A 2 hp motor loses about 250 W as heat, and this fan blows air along its shell. It turns with the shaft at 1,750 rpm. The motor is also sold alone, so it must cool equally well in both directions.

Distances run from the shaft's shoulder, away from the motor:
- Shaft end: 15 mm in diameter, with a flat 6.5 mm from the axis, starting at the shoulder.
- Retaining clip: 23 mm outside, its groove starting at 14.1 mm.
- Cowl: 181 mm inside diameter, end wall at 20 mm, with a 20.5 mm inside corner radius. Air enters through its grille, at radii 19 to 67 mm, and leaves toward the motor round the cowl's rim.
- Motor shield: 4.5 mm behind the shoulder.

Air near the shield may reach 80 °C, with condensation. Fitters push the fan on by hand, without seeing the flat. Yearly need: 3,000.

Both directions must cool alike, so the nine blades are straight and radial. They stand on a 136 mm disc whose flat side faces the motor. Everything else points away from it, so a simple two-part mould releases the fan, with 1.2° of draft on the blades.

Glass-filled polypropylene stands the heat and damp. The rim runs at 12.5 m/s, and the stress from spinning is about 1,140 x 12.5² = 0.18 MPa, which is negligible. Where they meet, disc and blades are 2.5 and 2.2 mm thick, nearly even, so they cool together in the mould.

The blades are 14 mm high including the disc, but only half that inside radius 30 mm, which leaves the air room to come in. Outside the rim, 22.5 mm stay free for it to turn back toward the shell.

The hub is 14 mm long and has 0.1 mm of play under the clip. Its bore has a flat to match the shaft. The first 2 mm are round, so the fan centres itself before the fitter turns it to find the flat.

The part in build123d (millimetres):

```python
"""Fan."""

import math
from build123d import *

DRAFT = 1.2
SLOPE = math.tan(math.radians(DRAFT))
FAN_D = 136
FAN_LENGTH = 14
FAN_BLADES = 9
FAN_BORE = 15
FAN_FLAT = 6.5
FAN_HUB_D = 21
FAN_WALL = 2.5
FAN_BLADE = 2.3
FAN_ROOT = 1.2
FAN_LEAD_IN = 2
FAN_EYE_R, FAN_FULL_R = 30, 48  # between these the blades rise to their full height


def pattern(count, first):
    """Angles at even steps round the axis."""
    return [first + k * 360 / count for k in range(count)]


def outline(corners, plane=Plane.XZ):
    """A face through corners (u, v) or (u, v, radius). On the default plane they are (r, z), to be revolved about Z."""
    with BuildSketch() as sketch:
        with BuildLine():
            Polyline(*[corner[:2] for corner in corners], close=True)
        make_face()
        for u, v, radius in [corner for corner in corners if len(corner) == 3]:
            fillet(sketch.vertices().sort_by_distance((u, v, 0))[0], radius)
    face = sketch.face()
    return plane * (face if face.normal_at().Z > 0 else -face)


def both_sides(corners):
    """Corners, then their mirror images about the second axis."""
    return corners + [(-u, *rest) for u, *rest in reversed(corners)]


def drilled(d, depth):
    """Half the section of a hole from z = 0 downward, ending in the point of a 118 degree drill."""
    return outline([(0, 0), (d / 2, 0), (d / 2, -depth), (0, -depth - 0.3 * d)])


def fan_bore():
    with BuildSketch() as bore:
        Circle(FAN_BORE / 2)
        split(bisect_by=Plane.YZ.offset(FAN_FLAT), keep=Keep.BOTTOM)
        fillet(bore.vertices(), FAN_ROOT)
    return bore.sketch


def fan_body():
    """Radial blades on a disc, so that it blows either way round; z = 0 faces the motor, and the blades stand toward -Z."""
    tip, hub, low = FAN_D / 2, FAN_HUB_D / 2, -FAN_LENGTH / 2
    with BuildPart() as blade:  # it is low near the hub, where the air comes in
        extrude(outline(both_sides([(FAN_BLADE / 2, 0), (FAN_BLADE / 2 - FAN_LENGTH * SLOPE, -FAN_LENGTH)]), Plane.YZ), tip)
        side = outline([(hub - 2, 0), (tip - 1.5, 0), (tip - 1.5 - FAN_LENGTH * SLOPE, -FAN_LENGTH, 2), (FAN_FULL_R, -FAN_LENGTH, 10),
                        (FAN_EYE_R, low, 10), (hub - 2, low)])
        extrude(side, FAN_BLADE, both=True, mode=Mode.INTERSECT)
    with BuildPart() as fan:
        revolve(outline([(0, 0), (tip, 0), (tip - 0.1, -FAN_WALL), (hub + 0.3, -FAN_WALL, 1.5), (hub, -FAN_LENGTH), (0, -FAN_LENGTH)]), Axis.Z)
        add([blade.part.rotate(Axis.Z, angle) for angle in pattern(FAN_BLADES, 180 / FAN_BLADES)])
        fillet(fan.edges(Select.NEW), FAN_ROOT)
        extrude(fan_bore(), -FAN_LENGTH, taper=-0.6, mode=Mode.SUBTRACT)
    return fan.part


with BuildPart() as fan:
    add(fan_body())
    revolve(drilled(FAN_BORE, FAN_LEAD_IN), Axis.Z, mode=Mode.SUBTRACT)  # a round lead-in before the flat

result = fan.part
```
